Metal body of a driven wheel on a 5 t cart.
- Datum: wheel axis and mid-plane.
- Outside: a solid tyre, 260 mm inside, 300 mm outside and 130 mm wide, is cast and bonded on.
- Inside: a shaft seat ground to 60 s6, which grips over 110 mm. Its key is 18 mm wide and 110 mm long with round ends, and stands 4 mm out of the shaft.
- Shaft collar and spacer, both 68 mm across, bear on the hub's two faces, 65 mm each side of the mid-plane.
- Fixed bracket plates stand 72 mm each side of the mid-plane.
- Loads: 22 kN radial on a bad floor joint; 1,350 N m peak motor torque, both ways, and up to 1,880 N m in an emergency stop.
- Slow running at 16 rpm, indoors. 120 a year.

A solid block 260 mm across would be heavy, so the wheel is cast with a pocket in each side: a 120 mm hub, a 30 mm disc and a rim at least 19 mm thick. The disc sits in the mid-plane, straight under the load. Sand casting suits 120 a year; the pockets have 3 degrees of draft and 10 mm corner radii.

The material follows from the bore. At its tightest, H7 on s6 stretches the hub with about 130 MPa, next to a keyway corner. Ductile iron bears that; grey iron might crack.

At its loosest the fit still holds about 1,500 N m at friction 0.1, enough for the motor. At 1,880 N m the key alone would press on the hub with about 170 MPa.

Outside, faces and bore are turned and the keyway is broached. It reaches 34.4 mm from the axis, 0.4 above the key. One-millimetre chamfers lead the shaft in.

The model, in CadQuery:

```python
"""Drive core."""

import math
import cadquery as cq

WHEEL_W = 130
CORE_D = 260
FACE = WHEEL_W / 2
HUB_D, RIM_BORE, DISC_T, POCKET_DRAFT, POCKET_R = 120, 222, 30, 3, 10
LEAD_IN = 1
SEAT_D = 60
WHEEL_KEY = (18, 11, 110, 7, 0)
KEY_AIR = 0.4


def wheel_casting(face, disc, d=CORE_D):
    """Hub, disc and rim, with a drafted pocket in each side."""
    lean = math.tan(math.radians(POCKET_DRAFT))
    floor = (face - disc / 2) * lean
    upper = [
        (d / 2, face),
        (RIM_BORE / 2, face),
        (RIM_BORE / 2 - floor, disc / 2),
        (HUB_D / 2 + floor, disc / 2),
        (HUB_D / 2, face),
        (0, face),
    ]
    lower = [(x, -z) for x, z in reversed(upper)]
    return (
        cq.Workplane("XZ")
        .polyline(upper + lower)
        .close()
        .revolve(360, (0, 0, 0), (0, 1, 0))
        .edges("%CIRCLE")
        .filter(lambda e: abs(e.Center().z) < disc)
        .fillet(POCKET_R)
    )


def keyway_reach(bore, key):
    return bore / 2 + key[1] - key[3] + KEY_AIR


reach = keyway_reach(SEAT_D, WHEEL_KEY)

bore = cq.Workplane("XY", origin=(0, 0, -FACE)).circle(SEAT_D / 2).extrude(WHEEL_W)
keyway = cq.Workplane("XY").box(reach, WHEEL_KEY[0], WHEEL_W, centered=(False, True, True))

result = (
    wheel_casting(FACE, DISC_T)
    .cut(bore)
    .edges("%CIRCLE")
    .filter(lambda e: abs(2 * e.radius() - SEAT_D) < 0.001)
    .chamfer(LEAD_IN)
    .cut(keyway)
)
```
